The dock of a robotic mower charges it through two metal pads behind windows in the nose. Design the pad.

- Datum: the lower front edge of a plastic carrier, with its front wall at x = 0 and the underside of its floor at z = 0; x runs backwards. The wall rises 35 mm and leans 0.4 mm forward.
- The floor has a hole for a 2.9 mm thread-forming screw at x = 11.2. The same screw holds the lead's M3 ring terminal, from below.
- The window ahead is 45 wide and 26 high, with its middle at z = 16 and over the screw. No plastic may show through it.
- The nose comes back in a bump, so nothing may stand more than 2 mm ahead of the wall.
- The other pole's pad is 56 mm to the side; keep 5 mm between them.
- 3 A, from a sprung contact that presses backwards. Rain and hose water.
- 100,000 a year.

One bent strip does both jobs: an upright leg for the contact and a foot under the floor for screw and terminal. Brass C260 bends well and conducts well. It is pierced and bent in a progressive die, then plated with 8 µm of nickel against the wet.

The leg is 48 wide and 32 high. It covers the window by 1.5 at each side and leaves 8 to the other pad. At 0.8 thick it is not stiff, and need not be: the carrier's wall stands close behind and takes the push.

The foot is 20 deep, with one 3.2 hole 12.5 behind the pad's face. One screw is enough, because the leg meets the wall before the pad can turn far. The bend has an inside radius of 0.8, one thickness.

The model, in build123d:

```python
"""Charging pad. An angle of plated brass; its foot is screwed under the carrier, with the lead's ring terminal.

Drawn at its height and its place along the mower: the datum, the carrier's lower front edge, lies at x = -454.7 and z = 87.8, and the screw at y = 0.
"""

import math
from build123d import *

SMALL_CLEAR = 3.2
PAD_X, PAD, PAD_T, PAD_FOOT, PAD_FOOT_Z = -456, (48, 32), 0.8, 20, 87
PAD_SCREW_X = PAD_X + 12.5


def outline(corners, z=0, inset=0, at=Plane.XY):
    """A closed wire through corners (x, y, radius), moved inward by inset."""
    spots = [Vector(c[0], c[1], z) for c in corners]
    hand = math.copysign(1, sum(a.X * b.Y - b.X * a.Y for a, b in zip(spots, spots[1:] + spots[:1])))
    bends = []
    for k, corner in enumerate(corners):
        u, v = (spots[k] - spots[k - 1]).normalized(), (spots[(k + 1) % len(spots)] - spots[k]).normalized()
        turn, left = math.atan2(u.cross(v).Z, u.dot(v)), Vector(-u.Y, u.X)
        tip = spots[k] + (left + Vector(-v.Y, v.X)) * (hand * inset / (1 + u.dot(v)))
        radius = max(corner[2] - inset * hand * math.copysign(1, turn), 0.3) if corner[2:] and corner[2] else 0
        run = radius * math.tan(abs(turn) / 2)
        centre = tip - u * run + left * math.copysign(radius, turn)
        bends.append((tip - u * run, centre + (tip - centre).normalized() * radius, tip + v * run) if radius else (tip,))
    edges = []
    for bend, after in zip(bends, bends[1:] + bends[:1]):
        edges += [Edge.make_three_point_arc(*bend)] if bend[1:] else []
        edges.append(Edge.make_line(bend[-1], after[0]))
    return at * Wire(edges)


top, heel = PAD_FOOT_Z + PAD[1], PAD_X + PAD_FOOT
with BuildPart() as pad:
    with BuildSketch(Plane.XZ):
        add(Face(outline([(PAD_X, top), (PAD_X, PAD_FOOT_Z, 2 * PAD_T), (heel, PAD_FOOT_Z), (heel, PAD_FOOT_Z + PAD_T), (PAD_X + PAD_T, PAD_FOOT_Z + PAD_T, PAD_T), (PAD_X + PAD_T, top)])))
    extrude(amount=PAD[0] / 2, both=True)
    with Locations((PAD_SCREW_X, 0, PAD_FOOT_Z + PAD_T)):
        Hole(SMALL_CLEAR / 2, PAD_T)

result = pad.part
```
